The lamps in a toy aircraft's arm shine down through a window, and this piece closes it. It has to pass their light and keep grass and fingers out.

Datum: the window's middle, z = 0 at the seat inside the arm, x outward. The window is 22.2 × 5.6 mm with 2.6 mm corners. The arm's outer skin lies about 4.6 mm below the seat at the inner end and 2.9 mm at the outer. The seat is the tops of two 3.2 mm bosses: the one at x −15 takes a 1.4 × 5 tapping screw, and on the one at x +15 stands a 1.5 mm pin, 2.2 high. The lamp board, 0.8 mm thick, lies on top of the cover with its lamps hanging down, and shares the screw and the pin.

No load but the screw's grip. 400,000 a year.

Clear polystyrene does this: it passes light well, moulds easily in thin walls and carries no load here. It is injection moulded.

The shape is a trough with a flange at each end. The trough, 22 × 5.4 mm, drops through the window with 0.15 to 0.2 mm to spare on each side where its tapering sides pass the skin, and its hollow leaves room for the lamps. Its bottom slopes with the arm, so it stands only 0.5 to 0.8 mm proud from end to end.

The flanges lie on the seat and keep the cover from falling out. They are 3.6 mm wide, narrower than the trough, and each has a 1.6 mm hole, one for the screw and one for the pin. At 0.8 mm for the flange and 0.8 for the board, the stack is 1.6 mm high, so the pin still stands through both. One screw then holds cover and board together.

All walls are 0.8 mm, and the trough's sides have 1° of draft.

The part in CadQuery (millimetres):

```python
"""Light cover. Here z is the height above the ground, so the seat, z = 0 in the brief, lies at z = 48.7."""

import cadquery as cq

BELLY = 41.5
CLEAR = 1.6
LIGHT_X, LIGHT_L, LIGHT_W, LIGHT_SEAT, LIGHT_SCREW, LIGHT_PEG, COVER_T = 76.5, 22, 5.4, 48.7, 61.5, 91.5, 0.8


def trough(inset):
    """The light cover's lens, whose bottom follows the arm."""
    top = LIGHT_SEAT + COVER_T
    outline = (
        cq.Sketch()
        .rect(LIGHT_L - 2 * inset, LIGHT_W - 2 * inset)
        .vertices()
        .fillet(2.5 - inset)
    )
    lens = (
        cq.Workplane(cq.Plane(origin=(0, 0, top), xDir=(1, 0, 0), normal=(0, 0, -1)))
        .placeSketch(outline)
        .extrude(top - BELLY, taper=1)
    )
    bottom, rise = 44.3 + inset, 0.09 * LIGHT_L
    above_arm = (
        cq.Workplane("XZ")
        .polyline([
            (-LIGHT_L, bottom - rise),
            (LIGHT_L, bottom + rise),
            (LIGHT_L, top + 1),
            (-LIGHT_L, top + 1),
        ])
        .close()
        .extrude(LIGHT_W, both=True)
    )
    return lens.intersect(above_arm)


ears = [(x - LIGHT_X, 0) for x in (LIGHT_SCREW, LIGHT_PEG)]
cover = (
    cq.Workplane("XY", origin=(0, 0, LIGHT_SEAT))
    .box(ears[1][0] - ears[0][0] + 2 * 1.8, 2 * 1.8, COVER_T, centered=(True, True, False))
    .edges("|Z")
    .fillet(1.7)
    .union(trough(0))
    .cut(trough(COVER_T))
    .faces(">Z")
    .workplane(origin=(0, 0, 0))
    .pushPoints(ears)
    .hole(CLEAR)
)

result = cover
```
